The nose of our small camera quadcopter needs a dark surround that carries the front window and centres it before the camera.

Measure from the shoulder in the nose hole, forward positive, on the camera's axis. The hole is 10.4 mm across in front of the shoulder and 9.3 mm behind it, and the nose's surface lies at about +1.0. The nose is ABS. The camera's barrel is 5.5 mm across, with a 3.8 mm mouth, and starts at -1.2; the bezel must not touch it. The window is a clear disc of 8.1 mm, 1 mm thick at its edge, which needs a ledge all round and nothing against the rest of its back. The bezel carries only knocks from the front, which should go into the nose. 200,000 a year.

ABS matches the nose, so the two can be cemented with one solvent, and a moulding gives all the steps in one shot.

The front is 10.2 mm across and 1.2 mm deep, so it stands about 0.2 mm proud of the nose. Its shoulder rests on the one in the hole, so a knock goes into the shell. A 9.2 mm stub centres it and reaches back 1.0 mm, which leaves 0.2 mm before the camera's barrel.

The window drops into an 8.2 mm recess, 1.0 mm deep, and rests on a 0.6 mm ledge. Inside the ledge the floor is 0.2 mm lower, so the clear part of the window touches nothing. The aperture is 5 mm, wider than the barrel's 3.8 mm mouth.

The mould parts at the shoulder. The gate goes on the back of the stub, where no one sees it. It must be trimmed flush, for a stump could reach across the 0.2 mm to the camera's barrel.

CAD program (FreeCAD, mm):

```python
"""Lens bezel."""

import FreeCAD as App
import Part
from FreeCAD import Vector

LEAD_IN = 0.3
BEZEL_D = 10.2
BEZEL_LONG = 1.2
BEZEL_STUB_D = 9.2
BEZEL_STUB = 1
APERTURE_D = 5
WINDOW_D = 8.2
WINDOW_SEAT = 1

bore, seat = APERTURE_D / 2, BEZEL_LONG - WINDOW_SEAT
points = [
    (bore, -BEZEL_STUB),
    (BEZEL_STUB_D / 2 - LEAD_IN, -BEZEL_STUB),
    (BEZEL_STUB_D / 2, LEAD_IN - BEZEL_STUB),
    (BEZEL_STUB_D / 2, 0),
    (BEZEL_D / 2, 0),
    (BEZEL_D / 2 - 0.02, BEZEL_LONG - 0.15),
    (BEZEL_D / 2 - 0.2, BEZEL_LONG),
    (WINDOW_D / 2 + 0.15, BEZEL_LONG),
    (WINDOW_D / 2, BEZEL_LONG - 0.3),
    (WINDOW_D / 2, seat),
    (bore + 1, seat),
    (bore + 0.8, seat - 0.2),
    (bore + 0.3, seat - 0.2),
    (bore, seat - 0.5),
]
profile = Part.makePolygon([Vector(x, 0, z) for x, z in points + points[:1]])
bezel = Part.Face(profile).revolve(Vector(0, 0, 0), Vector(0, 0, 1), 360)

result = bezel
Part.show(result)
```
